- Foot of an air-locked floating table; it carries the cylinder body and closes the space under it. 1,000 a year.
- Datum: mounting face and centre axis.
- Below: four M6 bolts on squares of 72 to 78 mm.
- Above: a Ø90 body sits at height 12, with M4 threads on radius 41 at the diagonals and a Ø3 dowel at radius 41, reaching down to 7.9. The body's Ø67.9 cover reaches down to 10 and must be held up: air presses it down with 1.1 kN in service, and 1.6 kN at proof pressure.
- Moving inside, 10 mm any way: a Ø42 flange at 7.0 to 9.4 and a Ø20 collar down to 1.6. Six Ø5 springs at height 4.1, every 60° and two of them at 90° to the sensor, run from the collar to posts on radius 40.5, which end at 1.9.
- On one side, opposite the dowel: a sensor on two M3 screws, 19 apart at height 3, 41.5 from the axis. A flag, 5 wide inside and 2.5 outside, moves 1.5 down to height 1.1.
- 4 kN downward, its centre up to 32 mm off the axis; outline within 100 × 100 mm; damp hall.

The load presses the body's rim onto the base: 4,000 N on roughly 2,000 mm² is 2 MPa. At 32 mm off the axis it also tilts the body with 128 N m. On a ring of about 1.6 million mm⁴ that is 3.6 MPa at radius 45: one edge bears 5.6 MPa, and the other would lift with 1.6 MPa. To keep it shut, the four M4 screws must clamp with 1.6 MPa × 2,000 mm² = 3.2 kN, and with 1.6 kN more against the air. That is 1.2 kN each, and an M4 screw gives over 2 kN. The cover bears on some 270 mm² of its step, with 6 MPa. Aluminium 6061 is ample, and the rooms inside decide the shape. I mill it from plate, from below, above and the sensor's side.

- Outline: a Ø90 circle with four lugs on a 90 mm square. Open diagonal slots, 6.6 wide, take every bolt square from 72 to 78.
- The Ø63 room clears the flange, which reaches radius 31. Its floor is 1.2 thick, 0.4 below the collar; the machine bed backs it.
- Six fan-shaped pockets widen inward, because the springs swing as the collar shifts. They leave 2.9 mm of outer wall.
- A Ø68 step at height 10 holds the cover.
- The M4 screws enter from below, with heads sunk in Ø8 counterbores.
- The sensor seat is a flat, 27 wide. Behind it a 13 mm window and a 3 mm slit let the flag through.

The part in CadQuery (millimetres):

```python
"""Base."""

import math
import cadquery as cq

BASE_H = 12
BODY_D = 90
Z_BODY = BASE_H
EDGE = 0.3
SEAM = 0.2
TAP_DRILL = {2: 1.6, 3: 2.5, 4: 3.3, 5: 4.2}
CLEARANCE = {2: 2.4, 3: 3.4, 4: 4.5}
DRILL_ANGLE = 140
BASE_SQUARE, LUG_START, LUG_FLANK, LUG_BLEND, LUG_TIP_R = 90, 30.5, 20, 10, 0.5
SLOT_W, BOLT_SQUARE = 6.6, 72  # four M6 mounting bolts, on squares of 72 to 78
SEAT_W, SEAT_Y = 27, 41.5  #: two holes at 19, as on the Omron EE-SX67 series
SENSOR_M, SENSOR_PITCH, SENSOR_Z, SENSOR_CSK, SENSOR_THREAD, SENSOR_DRILL = 3, 19, 3, 3.6, 4, 5.3
WINDOW_W, WINDOW_Z0, WINDOW_Z1, SLIT_W = 13, 1, 8.5, 3
WINDOW_R = 1.3  # corners left by the cutter
WINDOW_DEPTH = 7.5
ROOM_D, FLOOR_T = 63, 1.2  # room in which the foot flange floats
ARM_WAY_W, ARM_WAY_R, ARM_WAY_Z = 6.5, 32.5, 8.2  # the flag's arm passes from the room to the window
BODY_SCREW_M = 4
BODY_SCREW_R = 41
BODY_SCREW_CBORE = 8
BODY_SCREW_SEAT = 6.5
DOWEL_R = 41
DOWEL_HOLE = 3.1
DOWEL_SLIP_DEPTH = 5
BORE_DEPTH = 8.5
COVER_D = 68
PISTON_H = 10.5
Z_PISTON = Z_BODY + BORE_DEPTH - PISTON_H  # unlocked
Z_COVER = Z_PISTON
SPRING_COUNT = 6  # in each of two sets, which together centre the table with 0.4 N/mm
FAN_R = 38.6
FAN_END_R = 3.5
FAN_ANGLE = 19


def polar(r, angle):
    return r * math.cos(math.radians(angle)), r * math.sin(math.radians(angle))


def drill_point(d, angle=DRILL_ANGLE):
    return d / 2 / math.tan(math.radians(angle / 2))


def drilled(d, depth):
    """A blind hole down from z = 0 with its drill point."""
    return (
        cq.Workplane("XZ")
        .polyline([(0, 0), (d / 2, 0), (d / 2, -depth), (0, -depth - drill_point(d))])
        .close()
        .revolve(360, (0, 0, 0), (0, 1, 0))
        .val()
    )


def fan_corners(end_r, length=17):
    """Two flanks that leave the round end of a fan on the x axis, and spread towards the middle."""
    (x, y), (back, out) = polar(end_r, 90 - FAN_ANGLE), polar(length, FAN_ANGLE)
    return [(FAN_R + x - back, -y - out), (FAN_R + x, -y), (FAN_R + x, y), (FAN_R + x - back, y + out)]


def from_axis(edge):
    return math.hypot(edge.Center().x, edge.Center().y)


def base_blank():
    """The body's circle with four lugs."""
    half, reach = BASE_SQUARE / 2, 15
    root = (LUG_START - reach, half - reach * math.tan(math.radians(LUG_FLANK)))
    lug = (
        cq.Workplane("XY")
        .polyline([root[::-1], (half, LUG_START), (half, half), (LUG_START, half), root])
        .close()
        .extrude(BASE_H)
    )
    blank = cq.Workplane("XY").circle(BODY_D / 2).extrude(BASE_H)
    for i in range(4):
        blank = blank.union(lug.rotate((0, 0, 0), (0, 0, 1), 90 * i))
    blank = (
        blank.edges("|Z")
        .filter(lambda e: abs(from_axis(e) - BODY_D / 2) < 0.01 and min(abs(e.Center().x), abs(e.Center().y)) > 1)
        .fillet(LUG_BLEND)
    )
    slots = (
        cq.Workplane("XY")
        .polarArray(BOLT_SQUARE / math.sqrt(2) + reach / 2, 45, 360, 4)
        .slot2D(reach + SLOT_W, SLOT_W)
        .extrude(BASE_H)
    )
    return blank.cut(slots).edges("|Z").sort(from_axis)[-8:].fillet(LUG_TIP_R)


base = base_blank().faces("<Z or >Z").edges().chamfer(SEAM)

# Room for the foot flange, step for the cover, fans for the springs, way for the flag's arm
room = (
    cq.Workplane("XZ")
    .polyline([
        (0, FLOOR_T),
        (ROOM_D / 2, FLOOR_T),
        (ROOM_D / 2, Z_COVER),
        (COVER_D / 2, Z_COVER),
        (COVER_D / 2, BASE_H - EDGE),
        (COVER_D / 2 + EDGE, BASE_H),
        (0, BASE_H),
    ])
    .close()
    .revolve(360, (0, 0, 0), (0, 1, 0))
)
base = base.cut(room)

corners = fan_corners(FAN_END_R)
fan = (
    cq.Workplane("XY", origin=(0, 0, FLOOR_T))
    .moveTo(*corners[0])
    .lineTo(*corners[1])
    .threePointArc((FAN_R + FAN_END_R, 0), corners[2])
    .lineTo(*corners[3])
    .close()
    .extrude(BASE_H)
)
for i in range(SPRING_COUNT):
    base = base.cut(fan.rotate((0, 0, 0), (0, 0, 1), 360 / SPRING_COUNT * i))

arm_way = (
    cq.Workplane("XY", origin=(0, ARM_WAY_W / 2 - ARM_WAY_R, ARM_WAY_Z))
    .slot2D(2 * ARM_WAY_W, ARM_WAY_W, 90)
    .extrude(BASE_H)
)
base = base.cut(arm_way)

# Sensor seat with the flag's window and slit
seat = cq.Workplane("XZ", origin=(0, -SEAT_Y, 0))
base = base.cut(seat.center(0, BASE_H / 2).rect(SEAT_W, BASE_H).extrude(BASE_SQUARE / 2 - SEAT_Y))
window = (
    seat.center(0, (WINDOW_Z0 + WINDOW_Z1) / 2)
    .rect(WINDOW_W, WINDOW_Z1 - WINDOW_Z0)
    .extrude(-WINDOW_DEPTH)
    .edges("|Y")
    .fillet(WINDOW_R)
)
slit = seat.center(0, (WINDOW_Z1 + BASE_H) / 2).rect(SLIT_W, BASE_H - WINDOW_Z1).extrude(-WINDOW_DEPTH)
base = base.cut(window.union(slit))

sensor_points = [(-SENSOR_PITCH / 2, SENSOR_Z), (SENSOR_PITCH / 2, SENSOR_Z)]
sensor_drill = drilled(TAP_DRILL[SENSOR_M], SENSOR_DRILL)
base = (
    base.copyWorkplane(seat)
    .pushPoints(sensor_points)
    .cutEach(lambda loc: sensor_drill.moved(loc), True)
    .copyWorkplane(seat)
    .pushPoints(sensor_points)
    .cskHole(SENSOR_M, SENSOR_CSK, 90, SENSOR_THREAD)
)

# Body screws and dowel
base = (
    base.copyWorkplane(cq.Workplane("YX"))
    .polarArray(BODY_SCREW_R, 45, 360, 4)
    .cboreHole(CLEARANCE[BODY_SCREW_M], BODY_SCREW_CBORE, BODY_SCREW_SEAT)
)
base = base.cut(cq.Workplane(obj=drilled(DOWEL_HOLE, DOWEL_SLIP_DEPTH)).translate((0, DOWEL_R, BASE_H)))

result = base
```
